Between acid at up to 0.55 MPa and the dry actuator of a valve, one part has to shut the flow and seal the moving rod, with no path through it and no metal or rubber on the wet side. From the seat's face, whose land runs from 22.2 to 26.2 mm diameter, the actuator's rod ends at 8 mm height when shut, is 18.8 mm across and has an M10 × 1.5 thread from 8 to 22 mm inside its end; it presses down with 850 N and lifts 6 mm, for an aim of 250,000 cycles. The housing offers a ledge at 8 mm height outside a 50.4 mm chamber, a groove 3 mm deep between 53.2 and 57.4 mm diameter with a 0.25 mm bead on its inner edge, and a clamping face at 11 mm; yearly need is 5,000.

PTFE takes the acid and the flexing, but can't be melt-moulded, so I turn the part from sintered rod and ball-mill the wetted arch. Plug, web, rim and stem are one piece, which leaves no joint to leak.

The plug is 26.6 mm across and covers the land. The M10 stem is 19 mm long, with a plain 7 mm shank, and screws home to the plug's shoulder. The web is an arch 0.5 mm thick between 26.6 and 46 mm diameter. It is cut with the plug at half stroke, so it flexes 3 mm each way; clamped and shut, the plug sits 3 mm lower. I estimate bending strain above PTFE's yield even so, and the life must be tested.

The rim is 3 mm thick and the bead sinks into it. The tongue is cut 0.13 mm oversize on each side, 12% in all, so it seals in the groove as it is pressed in.

CAD program (build123d, mm):

```python
"""Diaphragm."""

from build123d import *

GROOVE_R = 26.6
RIM_R = 28.7
SEAT_H, LEDGE_H = 17, 25
PLUG_R, PLUG_H, WEB_R = 13.3, 8, 23
WEB, WEB_ROOT, WEB_FILLET = 0.5, 0.7, 0.4
ARCH_H, SHUT_ARCH_H, ARCH_BLEND = 3.4, 3.15, 4  # the arch is cut at half stroke and flexes 3 each way
RIM_H, RIM_SQUEEZE, SEAL_W = 3, 0.25, 0.6  # the body's bead sinks so far into the rim
TONGUE_H = 2.6
TONGUE_GRIP = 0.13
SET_GRIP, SET_GROWTH = 0.04, 0.3  # pressed in, it flows narrower and longer
STEM_D = 10
STEM_L = 19
RIM_TOP = LEDGE_H - SEAT_H + RIM_H


def seal_bead(ledge, outer=GROOVE_R):
    """The bead that seals under the diaphragm's rim, from outside in"""
    return (outer, ledge + RIM_SQUEEZE), (GROOVE_R - SEAL_W, ledge + RIM_SQUEEZE), (GROOVE_R - SEAL_W, ledge)


def diaphragm_section(clamped):
    """Plug, stem, arched web and rim with tongue: clamped and shut, or as cut"""
    top, arch = (RIM_TOP, SHUT_ARCH_H) if clamped else (PLUG_H, ARCH_H)
    grip, tongue = (SET_GRIP, TONGUE_H + SET_GROWTH) if clamped else (TONGUE_GRIP, TONGUE_H)
    inner, outer, ledge, stem, end = GROOVE_R - grip, RIM_R + grip, top - RIM_H, STEM_D / 2, PLUG_H + STEM_L
    tip, underside = ledge - tongue, seal_bead(ledge, inner) if clamped else [(inner, ledge)]
    wet, dry = [(PLUG_R, PLUG_H), (WEB_R, top)], [(PLUG_R - WEB_ROOT, PLUG_H), (WEB_R + WEB_ROOT, top)]
    with BuildSketch(Plane.XZ) as section:
        with BuildLine():
            Polyline(wet[0], (PLUG_R, 0), (0, 0), (0, end), (stem - 1, end), (stem, end - 1), (stem, PLUG_H), dry[0])
            SagittaArc(*dry, arch + WEB)
            Polyline(dry[1], (outer, top), (outer, tip + 0.6), (outer - 0.3, tip), (inner, tip), *underside, (WEB_R, ledge), wet[1])
            SagittaArc(*wet, arch)
        make_face()
        for roots, radius in ((wet, ARCH_BLEND), (dry, WEB_FILLET)):
            fillet([section.vertices().sort_by_distance(root)[0] for root in roots], radius)
    return section.sketch


clamped = True

with BuildPart() as diaphragm:
    revolve(diaphragm_section(clamped))

result = diaphragm.part
```
